When a robot's vertical shaft overruns its lowest working position, a steel ring clamped on it comes down on the screw nut, and something soft must lie between them. The nut's top face is the datum. It has a recess 42.2 mm across and 2 mm deep round the 25 mm shaft. At the end of the working range the ring, 40 mm across, is still 30 mm above that face. The drive and the load can press with 1.8 kN; hits come at 250 mm/s with 22 kg moving. The nut spins and the shaft slides past, lightly greased. 2,000 a year.

The shape asked for is a tube, so I saw it from TPU tube stock and need no mould.

The outside is 42 mm, which drops into the recess with room for glue. Tube as extruded can be half a millimetre off, more than the 0.2 mm of play, so I buy it 43 mm across and have its outside ground to 42 +0/−0.2 mm before I saw it. The glue matters because the nut spins. The 27 mm bore leaves 1 mm all round the sliding shaft.

It is 16 mm long, with 14 mm above the nut. That leaves 16 mm before the ring touches, so normal work never wears it, and still gives a good depth to compress. The flat of the ring meets it between 27 and about 39 mm diameter, some 620 mm². Then 1.8 kN is only 2.9 MPa. A hit brings ½ × 22 × 0.25² = 0.7 J from the moving load, and the spinning nut adds its own; both are small for this volume of TPU.

CAD program (build123d, mm):

```python
"""Shaft buffer. Lies on the screw nut, and catches the steel ring clamped on the shaft.

Z = 0 is its underside, on the floor of the nut's recess, 2 mm below the nut's top face.
"""

from build123d import *

BUFFER_D = 42
BUFFER_BORE = 27
BUFFER_H = 16


def half_section(points):
    with BuildSketch(Plane.XZ) as section:
        with BuildLine():
            Polyline(*points, close=True)
        make_face()
    return section.sketch


def turned(points, mode=Mode.ADD):
    revolve(half_section(points), Axis.Z, mode=mode)


def tube(outer, inner, low, high, mode=Mode.ADD):
    turned([(inner / 2, low), (outer / 2, low), (outer / 2, high), (inner / 2, high)], mode)


with BuildPart() as buffer:
    tube(BUFFER_D, BUFFER_BORE, 0, BUFFER_H)

result = buffer.part
```
